We need a lid that closes the top and both ends of a rack-mounted mains box, 5,000 a year, for dry rooms. Take x = 0 at mid-width, y = 0 at the back of the front panel and z = 0 at the underside of the box.

The tray below it is 433.2 mm wide over its end flanges and 94 mm deep, and its top flanges, 431.2 mm long and centred, lie at z 42.1. It has M3 threads in the top at x 0 and ±199, y 8 and 87.5, and in each end at y 11 and 83, z 6.5. Both parts get 0.07 mm of paint on every face.

Other equipment slides past directly above and beside it: nothing, screw heads included, may stand above z 43.7 or outside a width of 450 mm. The cover must be earthed through an M4 stud pointing inwards at x 182, y 69. It comes off only for repair.

Height decides this part. Between the tray at 42.1 mm and the limit of 43.7 mm there is room for one sheet and three coats of paint: 42.1 + 1.2 + 0.21 = 43.5 mm. So it is 1.2 mm DC01 steel, punched flat on a turret, folded down at both ends and powder coated.

The screws must lie flush. Their countersinks are 5.6 mm wide at the top and 3.9 mm at the bottom, so 0.85 mm deep, which leaves 0.35 mm of full sheet under the head. They take M3 screws with undercut heads.

Inside it measures 433.6 mm, 0.2 mm a side over the tray; the two coats in each gap use 0.14 mm of that. The front edge stops 0.2 mm behind the panel and the ends stop 0.2 mm above the underside, so neither edge holds the cover off its seats. The 4 mm hole takes a self-clinching stud, flush outside, and stays free of powder.

The part in CadQuery (millimetres):

```python
"""Cover."""

import cadquery as cq

WIDTH, DEPTH, HEIGHT = 436, 94, 43.3  # with its powder the case is 43.6 high
SHEET, BEND_R = 1.2, 1
OUTER_R = BEND_R + SHEET
WALL_H = HEIGHT - SHEET
INSIDE_X = WIDTH / 2 - SHEET
COVER_FRONT, COVER_FOOT = 0.2, 0.2
TOP_SCREWS = [(x, y) for x in (-199, 0, 199) for y in (8, 87.5)]
END_SCREWS = [(y, 6.5) for y in (11, DEPTH - 11)]
SINK_D = 5.6
SINK_HOLE = 3.9
COVER_STUD, STUD_D = (182, 69), 4


def bent_block(width, top, radius):
    """A block from the cover's foot up to top, its upper edge at each end rounded."""
    return (
        cq.Workplane("XY", origin=(0, COVER_FRONT, COVER_FOOT))
        .box(width, DEPTH - COVER_FRONT, top - COVER_FOOT, centered=(True, False, False))
        .edges("|Y and >Z")
        .fillet(radius)
    )


cover = bent_block(WIDTH, HEIGHT, OUTER_R).cut(bent_block(2 * INSIDE_X, WALL_H, BEND_R))

top = cq.Workplane("XY", origin=(0, 0, HEIGHT))
cover = cover.copyWorkplane(top).pushPoints(TOP_SCREWS).cskHole(SINK_HOLE, SINK_D, 90, depth=2 * SHEET)

for side in (-1, 1):
    end = cq.Workplane(cq.Plane(origin=(side * WIDTH / 2, 0, 0), xDir=(0, side, 0), normal=(side, 0, 0)))
    cover = (
        cover.copyWorkplane(end)
        .pushPoints([(side * y, z) for y, z in END_SCREWS])
        .cskHole(SINK_HOLE, SINK_D, 90, depth=2 * SHEET)
    )

cover = cover.copyWorkplane(top).pushPoints([COVER_STUD]).hole(STUD_D, depth=SHEET)

result = cover
```
